A toy drill vehicle turns its drill through this piece, which joins a 2 mm steel shaft to a hexagon shank made for a 2.2 mm socket; in the kit's other models it only idles. Measured along the shaft from the face of its last bearing wall, the shaft ends at 4.1 mm, and the gearbox's front wall lies from 7.8 to 8.9 mm, with a 5.4 mm hole that the piece reaches into but must not stand out of. A child pushes it on by hand, it carries up to 5 mN m at 107 rpm, it must not come out when the drill is pulled, and 100,000 are needed a year.

The piece needs a hand-made grip on steel at one end and a hexagon at the other. ABS, injection moulded, gives both in one part with a tool that opens along the shaft.

A full interference fit would be too hard for a child, so the bore bears on three pointed ribs that press 0.08 mm on the shaft's diameter. I expect about 25 mN m of hold, five times the need, still to be tested.

The barrel tapers from 4.6 to 4.56 mm ahead of the flange and clears the 5.4 hole by about 0.4 mm all round; behind the flange it tapers from 4.8 to 4.6 mm at the rear end. A flange 9.2 mm across and 1.2 thick stays inside, since it can't pass that hole. At the rear end it would travel 6.3 mm before it met the front wall, and only 3.8 mm of shaft is in the bore, so a pull that beats the ribs would take the piece off its shaft. The flange therefore lies from 6.1 to 7.3 mm from the rear end, with the barrel tapering away from it both ways: it stops the piece after 0.2 mm, with 3.6 mm of shaft still in the bore and the front end no further out than the wall's front face.

The length is 8.4 mm. With 0.3 mm of gap at the bearing wall, the end stops 0.2 mm inside the front face. The hexagon socket is 3.4 mm deep, and a 1.2 mm web separates it from the shaft's bore.

The part in CadQuery (millimetres):

```python
"""Coupling. x runs along the shaft toward the drill, from the piece's rear end, which stands 0.3 mm ahead of the bearing wall."""

import math
import cadquery as cq

DRAFT = 1.0
DRILL_GRIP = 0.08  # the drill drive's gears and coupling, which a child pushes on their shafts, bear on crush ribs
RIBS, RIB_TIP, FLUTE = 3, 0.04, 0.06  # pointed crush ribs of a socket: count, width at the tip, and the gap round the peg between them
LEAD = 0.3  # lead-in chamfers
SHAFT_D = 2.0
SHAFT_L = 15.5
DRILL_FROM, COUPLING_U = 19.4, 31.1  # where the shaft and the coupling begin, measured along the shaft from the gearbox's main axle
COUPLING_L, COUPLING_FLANGE = 8.4, (6.1, 7.3)  # length; the flange, from and to: just behind the gearbox's front wall, which stops it when the drill is pulled


def polar(radius, angle):
    return radius * math.cos(math.radians(angle)), radius * math.sin(math.radians(angle))


def at_x(x):
    """Workplane across the shaft; points are (y, z)."""
    return cq.Workplane("YZ", origin=(x, 0, 0))


def ribbed(d, plane, grip, gap=FLUTE):
    """The socket for a peg of diameter d, which bears only on its pointed ribs."""
    wall, point = d / 2 + gap, (d - grip) / 2
    tip, foot = math.degrees(RIB_TIP / 2 / point), math.degrees((RIB_TIP / 2 + wall - point) / wall)
    step = 360 / RIBS
    outline = plane.moveTo(*polar(wall, -foot))
    for k in range(RIBS):
        at = k * step
        outline = (
            outline.lineTo(*polar(point, at - tip))
            .threePointArc(polar(point, at), polar(point, at + tip))
            .lineTo(*polar(wall, at + foot))
            .threePointArc(polar(wall, at + step / 2), polar(wall, at + step - foot))
        )
    return outline.close()


def lead_in(d, plane):
    """The chamfer at the mouth of a bore that runs forward from the plane."""
    return plane.circle(d / 2 + LEAD).workplane(offset=LEAD + 0.1).circle(d / 2 - 0.1).loft()


def hex_socket(across, plane, amount, draft=DRAFT):
    """A drafted hexagonal socket, given by its width across the flats at the mouth."""
    end = across - 2 * abs(amount) * math.tan(math.radians(draft))
    return (
        plane.polygon(6, 2 * across / math.sqrt(3))
        .workplane(offset=amount)
        .polygon(6, 2 * end / math.sqrt(3))
        .loft()
    )


seat = DRILL_FROM + SHAFT_L - COUPLING_U
rear, front = COUPLING_FLANGE  # the tool parts at the flange's rear edge, and the barrel tapers away both ways
coupling = (
    cq.Workplane("XY")
    .polyline([(0, 0), (0, 2.3), (rear, 2.4), (rear, 4.6), (front, 4.55), (front, 2.3), (COUPLING_L, 2.28), (COUPLING_L, 0)])
    .close()
    .revolve(360, (0, 0, 0), (1, 0, 0))
    .cut(ribbed(SHAFT_D, at_x(0), DRILL_GRIP).extrude(seat))
    .cut(lead_in(SHAFT_D, at_x(0)))
    .cut(hex_socket(2.2, at_x(COUPLING_L), seat + 1.2 - COUPLING_L))  # socket for the vehicle's drill
)

result = coupling
```
